- Holds a steel drill sleeve at the end of a surgical arm and insulates it from the arm. Taken off by hand after each operation and steamed at 134 °C.
- Datum: tool flange face, z along the tool axis.
- Stem: shoulder at z 18, then a spigot 8.98 mm across up to z 44. A 3 mm pin at z 21 sticks out toward +y, to y 7.5. M4 thread along y at z 36.
- Thumb screw M4 × 12 from +y; its 16 mm head bears at y 9.5.
- Sleeve: 9.08 mm outside, 50 mm long, in the x-z plane. Its axis rises toward +x at 64.4° to the tool axis and crosses it at z 71, 22 mm from the sleeve's outer end.
- The surgeon pushes 50 N at either mouth, in any direction.
- It should hide little of the wound.
- 50 a year.

Steam at 134 °C, insulation and a firm grip on steel lead to PPSU. It is milled from both sides, and the seats for sleeve and stem are reamed in one jig, so that their angle repeats.

The body is a wedge that narrows toward the nose to show the wound. At the sleeve it is about 13 mm thick, which leaves 2 mm of plastic on each side of the 9 mm bore. The sleeve is pressed in with 0.08 mm and lies just below the surface at both ends. A shallow groove runs along the nose.

The stem's socket is 9 mm wide and takes all 26 mm of the spigot. A push of 50 N at the outer mouth, 63 mm above the shoulder, gives 3.2 N m, or about 3 MPa at the socket's ends. A slot 3.02 mm wide takes the pin and clocks the tip. A sideways push 25 mm off the axis loads it with 1.25 / 0.006 = 208 N. As drawn, the round pin meets the slot's flat side on a strip only 3 mm long and about 0.4 mm wide, at some 160 MPa. PPSU yields at 70 to 100 MPa, so the pin would dent the slot and the tip would work loose by a tenth or two at the sleeve's mouth. Before the tip is made, the pin must get two flats 2.6 mm apart, and the slot must narrow to 2.62 mm with 1.2 mm corners: the load then lies on 1.5 × 3 mm, at 46 MPa. All outer edges are rounded by 1 mm before the seats are cut.

The part in build123d (millimetres):

```python
"""Guide tip. It comes off by hand to be steam-sterilised, and insulates the instrument from the arm.
The tool flange's face lies at z = 244 here, and the stem's shoulder at 262."""

import math
from collections import namedtuple
from functools import cache
from build123d import *

TIP_OUTLINE = [(19, 334), (29, 296), (6.5, 262), (-6, 262), (-17, 272), (-29, 311)]
TIP_BEVEL = [(29, 9, 296), (6.5, 3, 262), (1, 7.5, 262)]  # the rear edges, which open out toward the stem
TIP_REAR_Y, TIP_NOSE_Y, GUIDE_BACK, NOSE_GROOVE = 11.5, 5, 9, 2
SLEEVE_D = 9
SLEEVE_LENGTH = 50
SLEEVE_SINK = 3
TIGHT = 0.01
LEAD = 0.4
PITCH = {2: 0.4, 2.5: 0.45, 3: 0.5, 4: 0.7, 5: 0.8, 6: 1, 8: 1.25}  # ISO 261
CLEARANCE = {2.5: 2.9, 3: 3.4, 4: 4.5, 5: 5.5, 6: 6.6}  # ISO 273
ADD, CUT, KEEP = Mode.ADD, Mode.SUBTRACT, Mode.INTERSECT
Y = Vector(0, 1, 0)
Z = Vector(0, 0, 1)


def outline(points, radius=0):
    """A polygon with rounded corners."""
    turn = sum(a[0] * b[1] - a[1] * b[0] for a, b in zip(points, [*points[1:], points[0]]))
    with BuildSketch() as s:
        Polygon(*(points if turn > 0 else points[::-1]), align=None)
        if radius:
            fillet(s.vertices(), radius)
    return s.sketch


def oblong(x0, x1, y0, y1, radius=0):
    return outline([(x0, y0), (x1, y0), (x1, y1), (x0, y1)], radius)


def along_y(sketch, y0, y1, mode=ADD):
    """Extrudes a sketch in (x, z)."""
    extrude(Plane.XZ.offset(-min(y0, y1)) * sketch, amount=abs(y1 - y0), dir=Y, mode=mode)


def chamfered(profile):
    """The corners of a profile; a third number chamfers that corner."""
    points = []
    for before, corner, after in zip([profile[-1], *profile], profile, [*profile[1:], profile[0]]):
        if len(corner) == 2:
            points.append(corner)
            continue
        for other in (before, after):
            share = corner[2] / math.dist(corner[:2], other[:2])
            points.append((corner[0] + (other[0] - corner[0]) * share, corner[1] + (other[1] - corner[1]) * share))
    return points


def turned(profile, mode=ADD):
    """Revolves a profile of (radius, z) about z."""
    revolve(Plane.XZ * outline(chamfered(profile)), Axis.Z, mode=mode)


def nose_plane():
    """Zero on the tip's upper corner; z runs along its nose, y back from it."""
    nose = (Vector(*TIP_OUTLINE[0]) - Vector(*TIP_OUTLINE[-1])).normalized()
    return Plane((TIP_OUTLINE[0][0], 0, TIP_OUTLINE[0][1]), x_dir=Y, z_dir=(-nose.X, 0, -nose.Y))


def tip_form():
    with BuildPart() as p:
        along_y(outline(TIP_OUTLINE), -TIP_REAR_Y - 1, TIP_REAR_Y + 1)
        wedge = [(TIP_NOSE_Y, -1), (TIP_REAR_Y, 41), (7, 64)]
        extrude(nose_plane() * outline([*wedge, *[(-y, back) for y, back in wedge[::-1]]]), amount=2 * SLEEVE_LENGTH, both=True, mode=KEEP)
        for side in (1, -1):
            a, b, c = (Vector(x, side * y, z) for x, y, z in TIP_BEVEL)
            split(bisect_by=Plane(a, z_dir=(b - a).cross(c - a) * side), keep=Keep.BOTTOM)
        fillet(p.edges(), 1)
    return p.part


Hole = namedtuple("Hole", "kind d at way depth blind step", defaults=(False, (0, 0)))


def holes(kind, d, face, way, points, depth, blind=False, step=(0, 0)):
    """Like holes in one face; the points are its two other coordinates."""
    spot = lambda u, v: Vector(face, u, v) if way.X else Vector(u, face, v) if way.Y else Vector(u, v, face)
    return [Hole(kind, d, spot(u, v), way, depth, blind, step) for u, v in points]


def pilot_drill(hole):
    """Diameter and full depth of the drill that goes before a tap or reamer."""
    d, more = (round(hole.d - PITCH[hole.d], 2), 2 * PITCH[hole.d]) if hole.kind == "tap" else (round(hole.d - 0.2, 1), 1) if hole.kind == "ream" else (hole.d, 0)
    return d, hole.depth + more * hole.blind


@cache
def hole_cutter(kind, d, depth, blind, step):
    r, (core, deep) = d / 2, pilot_drill(Hole(kind, d, None, None, depth, blind))
    flare = step[0] / 2 - r if kind == "sunk" else LEAD if kind in ("ream", "bore") else 0
    mouth = [(step[0] / 2, 0), (step[0] / 2, step[1]), (r, step[1])] if step[1] else [(r + flare, 0), (r, flare)] if flare else [(r, 0)]
    end = [(core / 2, depth), (core / 2, deep), (0, deep + core / 2 * math.tan(math.radians(20)))] if blind and kind != "bore" else [(0, depth)]
    with BuildPart() as p:
        turned([(0, 0), *mouth, (r, depth), *end])
    return p.part


def drill(*groups):
    add([hole_cutter(h.kind, h.d, h.depth, h.blind, h.step).moved(Plane(h.at, z_dir=h.way).location) for group in groups for h in group], mode=CUT)


SPIGOT_D = 9
TIP_FOOT = TIP_OUTLINE[2][1]
SPIGOT_END = 288
TIP_PIN_Z = 265
TIP_SCREW_Z = 280
TIP_SEAT_Y = 9.5


def tip_holes():
    nose = nose_plane()
    return {"sleeve": [Hole("ream", SLEEVE_D, nose.from_local_coords((0, GUIDE_BACK)), nose.z_dir, SLEEVE_LENGTH + 2 * SLEEVE_SINK)],
            "socket": holes("ream", SPIGOT_D, TIP_FOOT, Z, [(0, 0)], SPIGOT_END + 0.5 - TIP_FOOT, blind=True),
            "screw": holes("drill", CLEARANCE[4], TIP_REAR_Y, -Y, [(0, TIP_SCREW_Z)], TIP_REAR_Y, step=(17, TIP_REAR_Y - TIP_SEAT_Y))}


with BuildPart() as p:
    add(tip_form())
    extrude(nose_plane() * oblong(-NOSE_GROOVE / 2, NOSE_GROOVE / 2, -1, NOSE_GROOVE), amount=2 * SLEEVE_LENGTH, both=True, mode=CUT)
    along_y(oblong(-1.5 - TIGHT, 1.5 + TIGHT, TIP_FOOT - 3, TIP_PIN_Z + 2, 1.4), SPIGOT_D / 2 - 0.5, TIP_REAR_Y, CUT)
    drill(*tip_holes().values())

result = p.part
```
